- Outer half of a clamp that carries a glass shower door on a pivot pin. Two per door, 40,000 a year.
- Datums: the glass's outer face and its lower edge.
- Gasket 31 x 33 mm, 1.6 mm thick when squeezed, centred 27 mm above the edge. Its opening through the 6 mm glass is 9.2 mm wide and 21.2 mm high.
- Inner clamp plate: its face is 7.6 mm behind the datum face. Two M5 screws at 12 mm vertical pitch reach 10.5 mm beyond it and pull 1.6 kN each. All of that must squeeze the gaskets.
- Pin: 7 mm knurled shank, 3.9 mm long, axis in the datum face. Its collar seats 7.2 mm below the edge.
- An edge seal must slide past: 1.3 mm off the face, 8 mm up, 1 mm below the edge. Its wiper hangs down behind the foot, nowhere nearer than 6.5 mm behind the datum face. The pane may sit 2 mm lower.
- Load: 405 N down, 110 N sideways. Wet, in full view.

The shape combines a show face, bosses and an offset foot, so I die cast it in zinc, then machine the fits and chrome plate it. The visible block is 32 x 45 mm with a bowed front.

Two bosses, 9 mm at the root, pass through the gasket. They are 8.2 mm high and end 1 mm short of the clamp plate, so the screws load only the gaskets. The M5 threads are 11 mm deep for 9.5 mm of screw.

A 0.8 mm pad holds the block 2.4 mm off the glass, which lets the seal's leg through. The foot is 4 mm thick and clears the seal's underside by 2.2 mm, enough for the pane's 2 mm. Its round end reaches 6 mm behind the datum face, 0.5 mm short of the wiper.

The neck, 26 x 4 mm, is the weak section. Its middle is 4.4 mm from the pin's axis: 405 x 4.4 / 69 + 405 / 104 = 30 MPa, plus a little from the side load: low for zinc. Pockets core out the thick middle.

CAD program (FreeCAD, mm):

```python
"""Pivot body."""

import FreeCAD as App
import Part
from FreeCAD import Vector
from math import acos, atan2, cos, hypot, radians, sin, tan

GLASS_T = 6
RAIL_GAP = 11
GASKET_SET = 1.6
BLOCK_W, BLOCK_H, BLOCK_T, BLOCK_BOW = 32, 45, 4.7, 2
RELIEF = 0.8  # the block stands on a pad, so that the bottom seal can be fed past it
CLAMP_IN, CLAMP_H, CLAMP_PITCH = 27, 34, 12  # the clamp's middle from the glass edge
CLAMP_YS = (-CLAMP_PITCH / 2, CLAMP_PITCH / 2)
GASKET_W, GASKET_H = BLOCK_W - 1, CLAMP_H - 1
POCKET_W, POCKET_L, POCKET_D, SPINE_W = 3.5, 24, 4, 11  # coring beside the bosses, over the slot in the glass
TAKE_UP = 1  # the bosses end short of the plate, so the screws' whole pull squeezes the gaskets
BOSS_D, BOSS_H = 8.8, GLASS_T + 2 * GASKET_SET - TAKE_UP
CLAMP_D = 5
CLAMP_CORE = 4.2
CLAMP_TAP = 11
CLAMP_DRILL = 12.4
BASE_T = 2
BUSH_T = 1
COLLAR_T = 0.8
SHANK_D = 7
FOOT_W, FOOT_T, FOOT_R, NECK_T = 26, 4, 6, 4  # the foot clears the bottom seal with the pane set lowest
FOOT_DROP = RAIL_GAP - BASE_T - BUSH_T - COLLAR_T  # from the glass edge to the foot's underside
FOOT_Y = -CLAMP_IN - FOOT_DROP
PIN_AT = Vector(0, FOOT_Y, -GASKET_SET - RELIEF)  # in the pivot body, on the foot's underside
ROOT_R = 0.4

X, Y, Z = Vector(1, 0, 0), Vector(0, 1, 0), Vector(0, 0, 1)


def drilled(d, depth, start, direction):
    """A blind hole from start along direction, ending in the drill's point."""
    point = 118
    tip = d / 2 / tan(radians(point / 2))
    shank = Part.makeCylinder(d / 2, depth, start, direction)
    return shank.fuse(Part.makeCone(d / 2, 0, tip, start + direction * depth, direction))


def prism(points, along):
    """The closed polygon through the points, extruded."""
    return Part.Face(Part.makePolygon(points + [points[0]])).extrude(along)


def tapered_block(w, l, r, h, taper):
    """A block with rounded corners, centred on the origin, narrowing from z = 0 upward."""
    x, y = w / 2 - r, l / 2 - r
    top_r = r - h * tan(radians(taper))
    across = prism(
        [Vector(-x - r, -y, 0), Vector(x + r, -y, 0), Vector(x + top_r, -y, h), Vector(-x - top_r, -y, h)],
        Vector(0, 2 * y, 0),
    )
    lengthwise = prism(
        [Vector(-x, -y - r, 0), Vector(-x, y + r, 0), Vector(-x, y + top_r, h), Vector(-x, -y - top_r, h)],
        Vector(2 * x, 0, 0),
    )
    corners = []
    for cx, cy, turn in ((x, y, 0), (-x, y, 90), (-x, -y, 180), (x, -y, 270)):
        corner = Part.makeCone(r, top_r, h, Vector(), Z, 90)
        corners.append(corner.rotated(Vector(), Z, turn).translated(Vector(cx, cy, 0)))
    return across.multiFuse([lengthwise] + corners).removeSplitter()


def fillet_top(shape, r):
    """Round the edges of the highest face."""
    top_face = max(shape.Faces, key=lambda f: f.CenterOfMass.z)
    return shape.makeFillet(r, top_face.Edges)


def pivot_casting():
    """z = 0 is the back of the block, 2.4 off the glass; y = 0 is the clamp's middle, 27 above the glass's edge.
    z points out of the glass, the foot reaches under its edge."""
    top, low = CLAMP_H / 2, CLAMP_H / 2 - BLOCK_H
    middle = (top + low) / 2
    body = tapered_block(BLOCK_W, BLOCK_H, 1.2, BLOCK_T + BLOCK_BOW + 1, 1.5)
    body = body.translated(Vector(0, middle, 0))

    # bowed face
    arc = Part.Arc(
        Vector(-BLOCK_W, low, BLOCK_T),
        Vector(-BLOCK_W, middle, BLOCK_T + BLOCK_BOW),
        Vector(-BLOCK_W, top, BLOCK_T),
    )
    sides = Part.makePolygon([
        Vector(-BLOCK_W, top, BLOCK_T),
        Vector(-BLOCK_W, top, 0),
        Vector(-BLOCK_W, low, 0),
        Vector(-BLOCK_W, low, BLOCK_T),
    ])
    bow = Part.Face(Part.Wire([arc.toShape(), sides])).extrude(Vector(2 * BLOCK_W, 0, 0))
    body = fillet_top(body.common(bow).removeSplitter(), 0.6)

    # pad on the gasket
    pad = tapered_block(GASKET_W, GASKET_H, 2, RELIEF, 3).rotated(Vector(), X, 180)
    body = body.fuse(pad).removeSplitter()

    pocket = fillet_top(tapered_block(POCKET_W, POCKET_L, 1.5, POCKET_D, 3), 0.8)
    for x in (-(SPINE_W + POCKET_W) / 2, (SPINE_W + POCKET_W) / 2):
        body = body.cut(pocket.translated(Vector(x, 0, -RELIEF)))

    for y in CLAMP_YS:
        boss = Part.makeCone(
            BOSS_D / 2 + 0.1, BOSS_D / 2 - 0.1, BOSS_H, Vector(0, y, -RELIEF), Vector(0, 0, -1)
        )
        body = body.fuse(boss).removeSplitter()
    roots = [
        e for e in body.Edges
        if len(e.Vertexes) == 1 and abs(e.CenterOfMass.z + RELIEF) < 0.01
    ]
    body = body.makeFillet(ROOT_R, roots)

    neck_top = FOOT_W / 2 - NECK_T / tan(radians(88))
    neck = prism(
        [
            Vector(-FOOT_W / 2, FOOT_Y, 0),
            Vector(FOOT_W / 2, FOOT_Y, 0),
            Vector(neck_top, FOOT_Y, NECK_T),
            Vector(-neck_top, FOOT_Y, NECK_T),
        ],
        Vector(0, low + 0.5 - FOOT_Y, 0),
    )
    body = body.fuse(neck).removeSplitter()

    # foot: straight flanks from the neck's corners, tangent to the round under the pin
    pin_z = PIN_AT.z
    angle = atan2(-pin_z, FOOT_W / 2) - acos(FOOT_R / hypot(FOOT_W / 2, pin_z))
    flank_x, flank_z = FOOT_R * cos(angle), pin_z + FOOT_R * sin(angle)
    flanks = Part.makePolygon([
        Vector(flank_x, FOOT_Y, flank_z),
        Vector(FOOT_W / 2, FOOT_Y, 0),
        Vector(neck_top, FOOT_Y, NECK_T),
        Vector(-neck_top, FOOT_Y, NECK_T),
        Vector(-FOOT_W / 2, FOOT_Y, 0),
        Vector(-flank_x, FOOT_Y, flank_z),
    ])
    arc = Part.Arc(
        Vector(-flank_x, FOOT_Y, flank_z),
        Vector(0, FOOT_Y, pin_z - FOOT_R),
        Vector(flank_x, FOOT_Y, flank_z),
    )
    foot = Part.Face(Part.Wire([flanks, arc.toShape()])).extrude(Vector(0, FOOT_T, 0))
    body = body.fuse(foot).removeSplitter()

    # draft on the foot's top
    foot_root = Vector(0, FOOT_Y + FOOT_T, 0)
    draft = Part.makeBox(FOOT_W, 1, 2 * FOOT_R, Vector(-FOOT_W / 2, 0, -2 * FOOT_R))
    draft.Placement = App.Placement(foot_root, App.Rotation(X, -1.5))
    body = body.cut(draft).removeSplitter()
    root_edge = min(body.Edges, key=lambda e: e.CenterOfMass.distanceToPoint(foot_root))
    return body.makeFillet(ROOT_R, [root_edge])


body = pivot_casting().cut(drilled(SHANK_D, FOOT_T, PIN_AT, Y))
for y in CLAMP_YS:
    boss_end = Vector(0, y, -RELIEF - BOSS_H)
    body = body.cut(Part.makeCylinder(CLAMP_D / 2, CLAMP_TAP, boss_end))
    body = body.cut(drilled(CLAMP_CORE, CLAMP_DRILL, boss_end, Z))

result = body
Part.show(result)
```
